- Body of a three-chamber exhaust silencer for a 4.1 L diesel, lying across a generator set.
- Datum: outer face of the end disc on the tail-pipe side, on the silencer's axis.
- Inside sit four steel discs, 196.8 mm in diameter: end discs with outer faces at 0 and 644 mm, and baffles at 197 and 457 mm.
- Exhaust tube, 50.8 mm: enters horizontally at 592 mm.
- Tail pipe, 50.8 mm: leaves straight up at 87 mm. It is open to the sky, so rain falls in.
- Two saddles of 100 mm radius carry the body from below, at 28 and 485 mm.
- Wall linings leave room from -144 to 658 mm.
- Hot gas and condensate inside; damp air outside.
- We need 400 a year.

The body has to hold four discs, join two pipes and get rid of rain. A plain round tube does this, and at 400 a year it can be rolled from sheet without a special tool.

I cut a blank of about 624 x 650 mm from 1.52 mm DC01 by laser, roll it to 200 mm outside and weld one straight seam. The bore is 197 mm, so the discs slide in with about 0.1 mm all round. The shell runs 3 mm past each end disc, which leaves a corner for the weld. The space inside is about 19 L.

Both pipe holes are 51 mm, a 0.2 mm clearance on the tube. One faces the engine, the other is on top. The seam lies opposite the inlet, so no hole cuts it.

Rain that comes down the tail pipe would collect in its chamber. A 5 mm hole straight below the pipe, at the lowest line of the shell, lets it out. That hole alone can't drain the other two chambers: the baffles are open only on the axis, so condensate would stay at the bottom there and rust the bare steel. Each of the two therefore has its own 5 mm hole on the same line, at 327 and 592 mm from the datum. The outside gets heat-resisting paint after welding.

The model, in build123d:

```python
"""Silencer shell. Its axis is the y axis, x points to the engine and z up. The brief's datum lies at y = -257, and its distances run toward +y."""

from build123d import *

PX = (1, 0, 0)
PY = (0, 1, 0)
UP = (0, 0, 1)
THIN_T = 1.52
EXHAUST_D = 50.8
EXHAUST_Y = 335
SILENCER_D = 200
SILENCER_Y0 = -260
SILENCER_Y1 = 390
TAIL_Y = -170
DRAIN_YS = (TAIL_Y, 70, EXHAUST_Y)  # one in each chamber


def point(location, x=0, y=0, z=0):
    return (location * Pos(x, y, z)).position


def way(location, direction):
    return point(location, *direction) - point(location)


def disc(diameter, middle=(0, 0), bore=0):
    plane = Plane((*middle, 0))
    return Face(Wire.make_circle(diameter / 2, plane), [Wire.make_circle(bore / 2, plane)] if bore else [])


def pad(sketch, axis, start, end, where=Location(), mode=Mode.ADD):
    """Extrudes sketches along an axis. Their u and v are y and z for X, x and z for Y, x and y for Z."""
    plane, direction = {"X": (Plane.YZ.offset(start), PX), "Y": (Plane.XZ.offset(-start), PY), "Z": (Plane.XY.offset(start), UP)}[axis]
    faces = [where * plane.location * face for face in (sketch if isinstance(sketch, list) else [sketch])]
    extrude(faces, amount=end - start, dir=way(where, direction), mode=mode)


def pocket(sketch, axis, start, end, where=Location()):
    pad(sketch, axis, start, end, where, Mode.SUBTRACT)


SILENCER_BORE = SILENCER_D - 2 * THIN_T

with BuildPart() as shell:
    pad(disc(SILENCER_D, bore=SILENCER_BORE), "Y", SILENCER_Y0, SILENCER_Y1)
    pocket(disc(EXHAUST_D + 0.2, (EXHAUST_Y, 0)), "X", 0, SILENCER_D)
    pocket(disc(EXHAUST_D + 0.2, (0, TAIL_Y)), "Z", 0, SILENCER_D)
    pocket([disc(5, (0, y)) for y in DRAIN_YS], "Z", -SILENCER_D, 0)  # drains for rain and condensate

result = shell.part
```
